This plate is the top of the welded stand under an industrial welding robot. The robot's cast base bolts down onto it. Positions are from the plate's centre, depths from its top face.

- Base: 340 mm square, held by four M16 bolts on a 290 mm square that reach 18 mm below the top face.
- Two 10 mm locating pins at (−108, −145) and (+108, −145), each 12 mm deep. The second has an 11.6 mm collar, 1 mm high, which must lie just below the top face.
- Underneath, a 250 mm square steel tube with a 10 mm wall is welded on, centred. Its inside must be vented upward.
- Load: 8 kN m of overturning moment if the arm hits a stop at full speed.
- Indoors, in welding dust.
- 400 a year.

The plate has to be welded below and flat above, so I use S235, laser cut, and face the top after welding, when the heat has done its pulling. The pin holes are reamed in one set-up after that too.

In a crash each bolt on the lifting side sees 8,000/(2×0.29) ≈ 14 kN. The plate is 24 mm thick, so the bolts' 18 mm stays inside it and they need no nuts. The M16 holes are tapped right through; their edges clear the tube's rounded corners by about 29 mm, which leaves room for the weld.

The pin holes are blind, 14 mm deep, and the collar gets a 12 mm counterbore 1.1 mm deep. At 390 mm square, with R30 corners, the plate stands 25 mm beyond the base's square foot all round. A 120 mm hole in the middle vents the tube.

The model, in build123d:

```python
"""Adapter plate."""

import math
from dataclasses import dataclass
from build123d import *

X, Y, Z = Vector(1, 0, 0), Vector(0, 1, 0), Vector(0, 0, 1)
play = 0.05                  # a side, in running fits
pin_collar = 1               # height and ledge of a diamond pin's collar
pitch_of = {3: 0.5, 4: 0.7, 5: 0.8, 6: 1.0, 8: 1.25, 10: 1.5, 12: 1.75, 16: 2.0}


def facing(way, at=(0, 0, 0), x=None):
    """The plane through at that looks along way."""
    return Plane(at, x_dir=x or (Y if abs(way.X) > 0.9 else X), z_dir=way)


def corners(plane, z, across, along):
    return [plane.from_local_coords((u * across / 2, v * along / 2, z)) for u, v in ((1, 1), (-1, 1), (-1, -1), (1, -1))]


def hull(circles, less=0.0):
    """The outline that a string takes round circles (u, v, r), anticlockwise; a negative r is a hollow. less moves it inward."""
    circles = [(Vector(u, v), r - less) for u, v, r in circles]
    normals = []
    for (a, ra), (b, rb) in zip(circles, circles[1:] + circles[:1]):
        angle = math.atan2((b - a).Y, (b - a).X) - math.acos((ra - rb) / (b - a).length)
        normals.append(angle)
    spot = lambda k, angle: circles[k][0] + Vector(math.cos(angle), math.sin(angle)) * circles[k][1]
    edges = []
    for k, (_, r) in enumerate(circles):
        before, after = normals[k - 1], normals[k]
        turn = (after - before) % math.tau if r > 0 else -((before - after) % math.tau)
        edges.append(Edge.make_three_point_arc(spot(k, before), spot(k, before + turn / 2), spot(k, after)))
        edges.append(Edge.make_line(spot(k, after), spot((k + 1) % len(circles), after)))
    return Face(Wire(edges))


def rounded(u0, u1, v0, v1, r):
    """The four corner circles of a rounded rectangle."""
    return [(u0 + r, v0 + r, r), (u1 - r, v0 + r, r), (u1 - r, v1 - r, r), (u0 + r, v1 - r, r)]


def square(size, r):
    return rounded(-size / 2, size / 2, -size / 2, size / 2, r)


def disc(d, u=0, v=0):
    return Pos(u, v) * Face(Wire.make_circle(d / 2))


def polygon(points):
    return Face(Wire.make_polygon(points))


def spun(profile, plane=Plane.XY):
    """The profile (r, z) revolved about the plane's normal."""
    return plane * Solid.revolve(Plane.XZ * polygon(profile), 360, Axis.Z)


@dataclass
class Holes:
    """Holes from their mouths inward. kind: drill, flat (a counterbore or spot face), ream or tap; sink is the width of a countersink."""
    name: str
    kind: str
    spots: list
    way: Vector
    d: float
    depth: float
    through: bool = False
    stock: float = 0
    fine: float = 0
    sink: float = 0

    @property
    def pitch(self):
        return self.fine or pitch_of[self.d]

    @property
    def drill(self):
        return {"tap": lambda: round(round((self.d - self.pitch) * 10 + 0.01) / 10, 2), "ream": lambda: self.d - 0.2}.get(self.kind, lambda: self.d)()

    @property
    def drilled(self):
        """How deep the drill's full diameter goes."""
        return self.depth + {"tap": lambda: 3 * self.pitch, "ream": lambda: 1}.get(self.kind, lambda: 0)()

    def solids(self):
        r, core, top = self.d / 2, self.drill / 2, self.stock + 0.5
        if self.through or self.kind == "flat":
            floor = [(r, -self.depth - 0.5 * self.through), (0, -self.depth - 0.5 * self.through)]
        else:
            floor = [(r, -self.depth), *([(core, -self.depth), (core, -self.drilled)] if core < r else []), (0, -self.drilled - core * math.tan(math.radians(20)))]
        mouth = [(self.sink / 2, top), (self.sink / 2, 0), (r, r - self.sink / 2)] if self.sink else [(r, top)]
        hole = spun([(0, top), *mouth, *floor])
        return [facing(self.way, p).location * hole for p in self.spots]

    def threads(self):
        return [{"male": False, "d": self.d, "pitch": self.pitch, "from": list(Vector(p)), "to": list(Vector(p) - self.way * self.depth)} for p in self.spots] if self.kind == "tap" else []


def machine(features):
    """Takes the features off the piece that is being built: faces and seats first, then the holes."""
    for holes in (False, True):
        if cuts := [solid for f in features if isinstance(f, Holes) == holes for solid in f.solids()]:
            add(cuts, mode=Mode.SUBTRACT)


def collar_seat(spots, way, d):  # a diamond pin's collar is caught in it by the piece that the pin locates
    return Holes("collar seat", "flat", spots, way, d + 2 * pin_collar, pin_collar + 2 * play)


plate_size = 390
plate_corner = 30
plate_thickness = 24
base_bolts = 290
vent_d = 120
base_dowels = [Vector(x, -145, 0) for x in (-108, 108)]  # a round dowel and a diamond pin
base_dowel_d = 10
base_dowel_hole = 14
adapter_features = [
    Holes("base bolts", "tap", corners(Plane.XY, 0, base_bolts, base_bolts), Z, 16, plate_thickness, through=True),
    collar_seat(base_dowels[1:], Z, base_dowel_d), Holes("dowels", "ream", base_dowels, Z, base_dowel_d, base_dowel_hole)]


def adapter_plate_outline():  # the hole vents the column
    return hull(square(plate_size, plate_corner)) - disc(vent_d)


with BuildPart() as plate:
    extrude(adapter_plate_outline(), plate_thickness, dir=-Z)
    machine(adapter_features)

result = plate.part
```
